- Swinging grass blade for a robotic mower, three to a machine: 60,000 a year.
- Datum: the pivot, 70 mm from the spindle.
- Pivot screw: a 6.0 mm shoulder, 1.2 long between the disc above and a 10 mm head below. The blade must turn on it freely.
- The tips must cut a circle of at least 180 mm and stay inside a guard wall at 106 mm radius.
- The spindle turns at 2,850 rpm and reverses from time to time, so that wear is shared.
- It meets grass, twigs, now and then a stone, and is wet most of the season.
- Owners and dealers replace it.

Since the spindle reverses, both long edges cut: each is ground to 20°. The blade is stamped from 420 strip, hardened to about 52 HRC and then ground. That steel takes an edge and resists rust well enough for a part that is replaced.

The tip is 29.5 mm from the pivot, which puts its corners at 99.9 from the spindle: a 200 mm cut with about 6 mm to the guard. The blade is 36 × 18 and only 0.6 thick, about 2.6 g. At full speed it pulls 0.0026 × 0.082 × 298² = 19 N, enough to hold it straight in grass, yet it folds back from a stone.

The hole is 6.2 mm, 0.2 over the shoulder, and leaves 3.4 mm of metal behind it. The thickness is half the shoulder's length, so a little dirt doesn't jam the blade.

The part in FreeCAD (millimetres):

```python
"""Blade."""

import math
import FreeCAD as App
import Part
from FreeCAD import Vector


def tan(degrees):
    return math.tan(math.radians(degrees))


BLADE_L, BLADE_W, BLADE_T, BLADE_HOLE, BLADE_BEVEL, BLADE_TIP = 36, 18, 0.6, 6.2, 20, 29.5

w, ground = BLADE_W / 2, BLADE_T / tan(BLADE_BEVEL)
profile = Part.makePolygon([
    Vector(BLADE_TIP, -w, 0),
    Vector(BLADE_TIP, w, 0),
    Vector(BLADE_TIP, w - ground, BLADE_T),
    Vector(BLADE_TIP, ground - w, BLADE_T),
    Vector(BLADE_TIP, -w, 0),
])
blade = Part.Face(profile).extrude(Vector(-BLADE_L, 0, 0))
blade = blade.cut(Part.makeCylinder(BLADE_HOLE / 2, 2, Vector(0, 0, -1)))

result = blade
Part.show(result)
```
